A small flying camera needs a mount that lets the pilot tilt it by hand and shields the lens in a crash. Measure from the tilt axis, forward along the lens: the body is 12.6 mm square and lies from -3 to +1 mm; the barrel, 12.8 mm in diameter, runs from +1 to +7.2. The camera goes in from behind, where its cable leaves. Two rigid cheeks, about 20 mm apart, stand either side, each with an M2 screw on the tilt axis that is tightened often. Steel pins, 1.5 x 5 mm, must stick out into slots in the cheeks from a point 6.2 mm below the axis and 1.3 mm ahead. The view has to stay clear to 40 degrees below the lens's axis. We'll build 20,000 a year.

Grip, friction and crash protection all ask for a rubbery material, so it is injection moulded in TPU. Screws would soon strip threads in that, so hexagonal brass inserts are moulded into both ears: the flats stop them turning and a groove stops them pulling out. At 20.2 mm wide, the holder is squeezed by 0.1 mm a side, which adds friction to the tilt.

The collar's 12.5 mm bore grips the barrel 0.3 mm tight, and the pocket behind it opens toward the back so the camera pushes in. Pin holes of 1.42 mm hold the stop pins by their own squeeze.

A flared hood reaches 13 mm ahead below the lens, 5.8 past the glass, and is cut back above. Its mouth radius of 11 mm clears the view to about 62 degrees. A dip splits its edge into two petals, with a slot under the lens.

The part in CadQuery (millimetres):

```python
"""Camera holder. A collar that grips the lens, two ears with the inserts, and a flared hood that ends in two petals. The cheeks squeeze it by 0.1 a side.
Built about the middle of the tilt axis, with the lens looking along +z and +y up."""

import math
import cadquery as cq

DRAFT = 1.0
INSERT_AF, INSERT_L, INSERT_GROOVE, INSERT_X = 4.0, 3.0, (3.2, 1.0), 10.0  # hexagon insert M2, moulded in
STOP_R, STOP_ANGLE, STOP_D, STOP_L, STOP_X = 6.3, 78, 1.5, 5.0, 7.2  # pins in the curved slots, ISO 2338
LENS_D = 12.8
CAMERA_W = 12.6
CAMERA_FACE = 1.0
HOLDER_W, COLLAR_OUT_R, HOOD_START, HOOD_THROAT_R, HOOD_END, HOOD_MOUTH_R, HOOD_RAKE = 20.2, 7.8, 4.0, 7.9, 13.0, 11.0, 17
HOOD_DIP, HOOD_SLOT = (6.0, 1.0), (4.4, 9.4)  # radius and depth of the dip between the two petals; width and reach of the slot under the lens
LENS_GRIP = 0.3
CAMERA_SCREW = (2.0, 0.4, 5.0, 3.3, 1.0)


def polar(radius, angle):
    return radius * math.cos(math.radians(angle)), radius * math.sin(math.radians(angle))


def insert_blank(proud=0.0):
    """The hexagon keys it against turning, the groove against pulling out."""
    groove_d, groove_l = INSERT_GROOVE
    groove = (
        cq.Workplane("XY", origin=(0, 0, -INSERT_L / 2))
        .circle(INSERT_AF)
        .circle(groove_d / 2)
        .extrude(groove_l / 2, both=True)
    )
    return (
        cq.Workplane("XY", origin=(0, 0, -INSERT_L))
        .polygon(6, INSERT_AF / math.cos(math.radians(30)))
        .extrude(INSERT_L + proud)
        .cut(groove)
    )


def hood_openings():
    """The dip between the hood's petals, and the slot under the lens."""
    dip = (
        cq.Workplane("XY")
        .cylinder(8, HOOD_DIP[0])
        .rotate((0, 0, 0), (1, 0, 0), 90 - HOOD_RAKE)
        .translate((0, -HOOD_MOUTH_R, HOOD_END + HOOD_DIP[0] - HOOD_DIP[1]))
    )
    slot = cq.Sketch().rect(HOOD_SLOT[0], 2 * (HOOD_SLOT[1] - HOOD_THROAT_R)).vertices().fillet(0.8).reset()
    return (
        cq.Workplane("XY", origin=(0, -HOOD_THROAT_R, HOOD_START))
        .placeSketch(slot)
        .extrude(HOOD_END - HOOD_START, taper=-DRAFT)
        .union(dip)
    )


half = HOLDER_W / 2
above_rake = (
    cq.Workplane(cq.Plane((0, -HOOD_MOUTH_R, HOOD_END), (1, 0, 0), (0, *polar(1, 90 - HOOD_RAKE))))
    .rect(60, 60)
    .extrude(30)
)
holder = (
    cq.Workplane("XZ")
    .polyline([
        (HOOD_THROAT_R, HOOD_START),
        (HOOD_THROAT_R + 1.7, HOOD_START),
        (HOOD_THROAT_R + 2.5, HOOD_START + 1.6),
        (HOOD_MOUTH_R + 1.3, HOOD_END),
        (HOOD_MOUTH_R, HOOD_END),
        (HOOD_THROAT_R + 0.1, HOOD_START + 1.6),
    ])
    .close()
    .revolve(360, (0, 0), (0, 1))
    .cut(above_rake)
    .cut(hood_openings())
)

bridge = (
    cq.Sketch()
    .circle(COLLAR_OUT_R - 0.4)
    .rect(HOLDER_W, 13)
    .push([(0, 4)])
    .rect(9, 10.6)
    .reset()
    .clean()
)
holder = holder.union(
    cq.Workplane("XY", origin=(0, 0, CAMERA_FACE)).placeSketch(bridge).extrude(HOOD_START - CAMERA_FACE)
)

ear = [(-STOP_R - 2.1, HOOD_START), (-STOP_R - 1.9, -0.8), (-2.5, -4), (3, -10.5), (6.5, -10), (7, HOOD_START)]
ear_outline = cq.Sketch().polygon([*ear, ear[0]]).vertices().fillet(1.0).reset()
for sx in (1, -1):
    holder = holder.union(
        cq.Workplane("YZ", origin=(sx * half, 0, 0))
        .placeSketch(ear_outline)
        .extrude(-sx * (half - CAMERA_W / 2 - 0.1))
    )
holder = holder.intersect(cq.Workplane("XY").box(HOLDER_W, 60, 60))

holder = holder.cut(
    cq.Workplane("XY", origin=(0, 0, CAMERA_FACE))
    .circle((LENS_D - LENS_GRIP) / 2)
    .extrude(HOOD_START - CAMERA_FACE)
)
# Room for the camera's body, drafted toward the back
front, back = (CAMERA_W + 0.3) / 2, (CAMERA_W + 0.8) / 2
holder = holder.cut(
    cq.Workplane("XZ")
    .polyline([(-back, -12), (back, -12), (front, CAMERA_FACE), (-front, CAMERA_FACE)])
    .close()
    .extrude(10, both=True)
)
holder = holder.cut(cq.Workplane("YZ").circle(CAMERA_SCREW[0] / 2).extrude(half, both=True))

stop_z, stop_y = polar(STOP_R, -STOP_ANGLE)
for sx in (-1, 1):
    blank = (
        insert_blank(half - INSERT_X)
        .rotate((0, 0, 0), (0, 1, 0), sx * 90)
        .translate((sx * INSERT_X, 0, 0))
    )
    stop = (
        cq.Workplane("YZ", origin=(sx * STOP_X, stop_y, stop_z))
        .circle(STOP_D / 2 - 0.04)
        .extrude(sx * STOP_L)
    )
    holder = holder.cut(blank).cut(stop)

result = holder
```
